This body is the lower half of a two-axis nanopositioner: it guides a table ±0.05 mm along X under the upper axis and a 15 N load, and survives 50 N sideways pushes. In mm from the centre of its underside, M3 button-head bench screws, tightened from above, sit at (±15,±15); M2 screws hold a 35.1x21x5 drive to the frame at (−8.3,±2.2) and the table at (8.3,±2.2); a 5 mm spring pushes the table to +X with 19 N; M1.6 screws at +X, Y ±5.75, Z 3.2 and 10.1 hold a sensor 0.5 from the table's plate; three 3.35 ferrules enter at −X, Y −3.5, 0.7 and 7.5, Z 3; the upper table joins at Z 12.5 by M2.5 screws at (±7.8,±7.8) and 2.5 pins at ±(3.3,3.3). A 0.61 cover, an M1.6 earth screw at (−14.8,−8.8) and a 2.4 lead duct at (−7.5,13) complete it; 400 are needed a year.

Nanometre motion allows no joint that can slip, so frame, table and leaves are one piece of 7075-T6. It is milled and anodised first, while the block is still stiff, and wire-cut last. The oxide insulates, so the earth screw's thread and seat, the ferrule holes, the cover's rebate and the tops of the four M2.5 bosses are masked and stay bare. The upper axis is earthed only through these bosses, so its own must be bare where they meet.

Four leaves, two on each side of the table, cancel each other's arc. Each is 7.5 mm long and 0.17 mm thick at its ends, with a 0.8 mm middle that hardly needs to bend. At 0.05 mm the bending stress is about 33 MPa.

The cuts at the table's ends are only 0.26 mm wide. They stop a sideways push while 0.24 mm of the sensor gap is left.

A tongue from the −X wall reaches into the forked table and carries the drive's fixed foot, so the drive pulls on the centre line. Square spigots, 2.4 mm wide, locate the spring.

The bench screws' heads slide into T-slots from the sides and bear on flat 6.4 mm seats. A 3 mm hole above each lets the key in.

The model, in CadQuery:

```python
"""Lower body."""

import cadquery as cq

SIDE, HEIGHT, TIER_GAP, EDGE = 40, 25, 0.5, 0.2
HALF, TABLE_TOP = SIDE / 2, HEIGHT / 2
TIER = TABLE_TOP - TIER_GAP / 2
FOOT = 8.5
PAD_R = 2
RELIEF = 0.3
MOUNT_PITCH = 30
ROOF_HOLE = 3
NECK_W, HEAD_W, HEAD_H, HEAD_Z = 3.5, 6.8, 3.3, 8.2  # T-slots for ISO 7380 M3 screws
HEAD_DEPTH = 8.3
HEAD_SEAT = 6.4  # a flat seat under each base screw's head
COVER_SEAT = 0.9
SCREW_PITCH_Y, SCREW_Z = 11.5, (3.2, 10.1)
SCREW_D = 1.6
SCREW_HOLE, SCREW_BORE, SCREW_SINK = 1.8, 3.3, 1.2
WALL = 2
LIP = 0.8
BAY_W = 22
BAY_FLOOR = 5
MILL_R = 1.7
INSIDE, MID_Z = HALF - WALL, (BAY_FLOOR + TIER) / 2
JOINT_PITCH, JOINT_BOSS = 15.6, 5
JOINT_D = 2.5
PIN_AT = 3.3
PIN_D = 2.5
PIN_FIT = 0.01
DUCT_AT, DUCT_D, DUCT_CSK = (-7.5, 13), 2.4, 2.8  # through both frames, for the upper axis's leads
KERF = 0.4
ROOT_R = 0.15
START_W = 1.6
LEAF_X, LEAF_L, LEAF_T, LEAF_END, LEAF_BELLY, TABLE_Y, TONGUE_W = 10, 7.5, 0.17, 3, 0.8, 10, 8.8
STOP_GAP, LAND_D, LAND_GAP = 0.26, 6, 0.08  # overload stops: the cuts at the table's two ends, and four lands between the tiers
GUIDE_X, GUIDE_Y = LEAF_X + LEAF_BELLY / 2 + KERF, TABLE_Y + LEAF_L
TABLE_X = GUIDE_X - STOP_GAP
LUG_X = 8.3
LUG_PITCH = 4.4
DRIVE_D = 2
BED_L, BED_W, BED_Z, TRENCH_W = 22, 9.4, 8.3, 11.5  # the feet stand on the bed, and the rest hangs free in the trench
TRENCH_Z = BED_Z + RELIEF
SPRING_D = 5
SPIGOT_W = 2.4
SPIGOT_L = 0.8
SPRING_L, SPRING_ROOM = INSIDE - TABLE_X, SPRING_D + 2 * KERF
SPRING_Y = (TONGUE_W + SPRING_ROOM) / 2 + KERF
HOLDER_W = 15
HOLDER_T = 2.5
PLATE_W = 10
PLATE_T = 0.5
SENSOR_GAP = 0.5
HOLDER_X = INSIDE - HOLDER_T
NOSE_X = HOLDER_X - 2 * PLATE_T - SENSOR_GAP
CABLES_Y = (-3.5, 0.7, 7.5)
CABLE_Z = 3
FERRULE_HOLE = 3.4
EARTH_AT = (-14.8, -8.8)
EARTH_DEPTH = 4.6
CORNERS = [(x, y) for x in (-1, 1) for y in (-1, 1)]
MOUNTS = [(x * MOUNT_PITCH / 2, y * MOUNT_PITCH / 2) for x, y in CORNERS]
JOINTS = [(x * JOINT_PITCH / 2, y * JOINT_PITCH / 2) for x, y in CORNERS]
LUGS = [(x * LUG_X, y * LUG_PITCH / 2) for x, y in CORNERS]
PINS = [(-PIN_AT, -PIN_AT), (PIN_AT, PIN_AT)]
SCREWS = [(y * SCREW_PITCH_Y / 2, z) for y in (-1, 1) for z in SCREW_Z]


def span(sketch, x0, x1, y0, y1, mode="a"):
    """A rectangle between two x and two y."""
    return sketch.push([((x0 + x1) / 2, (y0 + y1) / 2)]).rect(x1 - x0, y1 - y0, mode=mode).reset()


def cylinders(points, diameter, height, z=0):
    """Upright cylinders that stand at a height z."""
    return cq.Workplane("XY", origin=(0, 0, z)).pushPoints(points).circle(diameter / 2).extrude(height)


def cross(length, width, inner_r, outer_r, height):
    """The cross that lies between four corner pads."""
    reach = width / 2 + 0.1
    inner = cq.selectors.BoxSelector((-reach, -reach, -1), (reach, reach, height + 1))
    return (
        cq.Workplane("XY")
        .rect(length, width)
        .extrude(height)
        .union(cq.Workplane("XY").rect(width, length).extrude(height))
        .edges("|Z")
        .edges(">X or <X or >Y or <Y")
        .fillet(outer_r)
        .edges("|Z")
        .edges(inner)
        .fillet(inner_r)
    )


def pocket(length, width, height):
    """A milled pocket with round corners."""
    return cq.Workplane("XY").rect(length, width).extrude(height).edges("|Z").fillet(MILL_R)


def wire_cuts():
    """The four windows that free the table and its leaves."""
    # Rooms for the table, the leaves, the sensor, the spring and two of the wire's start holes
    sketch = cq.Sketch().rect(2 * GUIDE_X, 2 * (TABLE_Y + KERF))
    sketch.push([(-LEAF_X, 0), (LEAF_X, 0)]).rect(LEAF_BELLY + 2 * KERF, 2 * GUIDE_Y).reset()
    span(sketch, 0, INSIDE, -PLATE_W / 2 - KERF, PLATE_W / 2 + KERF)
    span(sketch, HOLDER_X - KERF, INSIDE, -HOLDER_W / 2 - KERF, HOLDER_W / 2 + KERF)
    span(sketch, -INSIDE, -LEAF_X, SPRING_Y - SPRING_ROOM / 2, SPRING_Y + SPRING_ROOM / 2)
    sketch.rect(START_W, 2 * (TABLE_Y + START_W))
    # Table with its sensor nose, forked round the frame's tongue, which carries the drive's fixed foot
    sketch.rect(2 * TABLE_X, 2 * TABLE_Y, mode="s")
    span(sketch, 0, NOSE_X, -PLATE_W / 2, PLATE_W / 2, "s")
    span(sketch, -TABLE_X, STOP_GAP - TRENCH_W / 2, -TONGUE_W / 2 - KERF, TONGUE_W / 2 + KERF)
    span(sketch, -INSIDE, -TRENCH_W / 2, -TONGUE_W / 2, TONGUE_W / 2, "s")
    # The spring's two spigots
    sketch.push([(-INSIDE, SPRING_Y), (-TABLE_X, SPRING_Y)]).rect(2 * SPIGOT_L, SPIGOT_W, mode="s").reset()
    # Leaves
    leaves = [(x * LEAF_X, y * (TABLE_Y + GUIDE_Y) / 2) for x, y in CORNERS]
    sketch.push(leaves).rect(LEAF_T, LEAF_L, mode="s").reset()
    sketch.push(leaves).rect(LEAF_BELLY, LEAF_L - 2 * LEAF_END, mode="s").reset()
    sketch.clean().vertices().fillet(ROOT_R).reset()
    return cq.Workplane("XY").placeSketch(sketch).extrude(TABLE_TOP)


def axis_body(duct, pin_hole):
    """What both bodies share: block, bay, guide, and the seats of drive, spring and sensor."""
    spring_at = (SPRING_L / 2 - INSIDE, SPRING_Y)
    body = (
        cq.Workplane("XY")
        .box(SIDE, SIDE, TIER, centered=(True, True, False))
        .edges()
        .chamfer(EDGE)
        .union(cylinders(JOINTS, JOINT_BOSS, TABLE_TOP))
        .union(cylinders(MOUNTS, LAND_D, TABLE_TOP - LAND_GAP / 2))
        .cut(cross(2 * INSIDE, BAY_W, PAD_R, MILL_R, BAY_FLOOR))
        # The drive's trench and bed, and the pocket that shapes the spigots from each side
        .cut(pocket(TRENCH_W, 2 * INSIDE, TRENCH_Z))
        .cut(pocket(BED_L, BED_W, BED_Z))
        .cut(pocket(SPRING_L, SPRING_ROOM, MID_Z - SPIGOT_W / 2).translate((*spring_at, 0)))
        .cut(pocket(SPRING_L, SPRING_ROOM, TIER).translate((*spring_at, MID_Z + SPIGOT_W / 2)))
    )
    for plane, z in (("YX", BAY_FLOOR), ("XY", TIER)):
        body = (
            body.copyWorkplane(cq.Workplane(plane, origin=(*duct, z)))
            .pushPoints([(0, 0)])
            .cskHole(DUCT_D, DUCT_CSK, 90, TIER)
        )
    return (
        body.cut(cylinders(PINS, pin_hole, TABLE_TOP))  # reamed
        .cut(cylinders(LUGS, DRIVE_D, TABLE_TOP))  # tapped
        .cut(wire_cuts())
        .copyWorkplane(cq.Workplane("YZ", origin=(HALF, 0, 0)))
        .pushPoints(SCREWS)
        .cboreHole(SCREW_HOLE, SCREW_BORE, SCREW_SINK, WALL)
    )


body = axis_body(DUCT_AT, PIN_D - PIN_FIT)
# Relief between the feet, and the cover's rebate
body = body.cut(cross(2 * SIDE, SIDE - 2 * FOOT, PAD_R, MILL_R, RELIEF))
body = body.cut(cross(SIDE - 2 * LIP, SIDE - 2 * FOOT, PAD_R, MILL_R, COVER_SEAT))
# T-slots
body = body.cut(
    cq.Workplane("XY")
    .rarray(SIDE, MOUNT_PITCH, 2, 2)
    .slot2D(SIDE - MOUNT_PITCH + NECK_W, NECK_W)
    .extrude(HEAD_Z)
)
for x in (-HALF, HALF):
    body = body.cut(
        cq.Workplane("YZ", origin=(x, 0, HEAD_Z))
        .pushPoints([(-MOUNT_PITCH / 2, 0), (MOUNT_PITCH / 2, 0)])
        .slot2D(HEAD_W, HEAD_H)
        .extrude(HEAD_DEPTH, both=True)
    )
body = body.cut(cylinders(MOUNTS, ROOF_HOLE, TIER, HEAD_Z))
body = body.cut(cylinders(MOUNTS, HEAD_SEAT, HEAD_H / 2, HEAD_Z - HEAD_H / 2))
# Cable entries
body = body.cut(
    cq.Workplane("YZ", origin=(-HALF, 0, 0))
    .pushPoints([(y, CABLE_Z) for y in CABLES_Y])
    .circle(FERRULE_HOLE / 2)
    .extrude(WALL)
)
body = body.cut(cylinders(JOINTS, JOINT_D, TABLE_TOP))  # tapped
body = body.cut(cylinders([EARTH_AT], SCREW_D, EARTH_DEPTH, BAY_FLOOR))  # tapped

result = body
```
